The buyer of our gantry lays his own cable chain along the back of the travelling bridge. Give him a bed for it.

Measure from the bridge's middle, at the height of the bridge's underside supports. The bridge's back face has M4 threads at -900, -400, 100, 600 and 1,100 mm, all 20 mm up. Below 12 mm the face rounds away. A support plate under each end, from 950 to 1,150 mm out, has its top at height zero and reaches 53 mm behind the bridge. In the plate at the minus end, two screws of a limit sensor, 1,085 mm out and 24 and 34 mm behind the bridge, must stay within reach from above. The chain is up to 65 mm wide, and with cables it weighs up to 3 kg a metre. The bed travels with the bridge at up to 5 m/s², so its weight counts. It sits indoors and must not shed rust or paint under a sliding chain. We need 100 a year.

Standard 6063 channel, 75 x 28 x 2 mm, sawn to 2,215 mm, needs only five holes. It runs from -1,065 to 1,150 mm, which leaves the sensor's screws free. It weighs 254 mm² x 2,215 mm x 2.7 g/cm³ = 1.5 kg. Steel of the same section would add nearly 3 kg to the moving bridge.

Inside it is 71 mm wide, which leaves a 65 mm chain 6 mm of play. The screws' heads stand inside, so they must be button heads: these take 2.2 mm and leave 3.8 mm. The 28 mm walls keep the chain from wandering off.

One wall lies against the bridge and has five 4.5 mm holes, 20 mm above the underside, matching the threads. Each M4 carries about 13 N of chain. This hangs 37.5 mm out from the bridge, and the wall bears on the bridge 8 mm below the screw, so the screw is pulled with 13 x 37.5 / 8 = 61 N. If only 20 mm of wall at each screw took the bending, it would see 37 MPa, and 6063-T6 yields at about 170, so 2 mm of wall is ample. Both ends rest on the support plates, which also steady the floor where it reaches out behind the bridge.

The channel is anodised. A chain sliding on it meets no paint to wear through and no steel to rust.

The part in CadQuery (millimetres):

```python
"""Y tray. A length of aluminium channel.

x runs along the bridge. The origin lies on the channel's underside, at its middle, which is 42.5 mm from the bridge's middle toward plus.
The wall at -y lies against the bridge.
"""

import cadquery as cq

M4_CLEAR = 4.5
BRIDGE_LENGTH = 2300
Y_TRAY_T, Y_TRAY_W, Y_TRAY_H, Y_TRAY_L, Y_TRAY_SCREW_Z, Y_TRAY_SCREWS = 2, 75, 28, 2215, 20, (-900, -400, 100, 600, 1100)
Y_TRAY_Y = (BRIDGE_LENGTH - Y_TRAY_L) / 2

channel = (
    cq.Workplane("XY")
    .box(Y_TRAY_L, Y_TRAY_W, Y_TRAY_H, centered=(True, True, False))
    .cut(
        cq.Workplane("XY", origin=(0, 0, Y_TRAY_T))
        .box(Y_TRAY_L, Y_TRAY_W - 2 * Y_TRAY_T, Y_TRAY_H, centered=(True, True, False))
    )
)

fixing = (
    cq.Workplane("XZ", origin=(0, Y_TRAY_T - Y_TRAY_W / 2, 0))
    .pushPoints([(y - Y_TRAY_Y, Y_TRAY_SCREW_Z) for y in Y_TRAY_SCREWS])
    .circle(M4_CLEAR / 2)
    .extrude(Y_TRAY_T)
)

result = channel.cut(fixing)
```
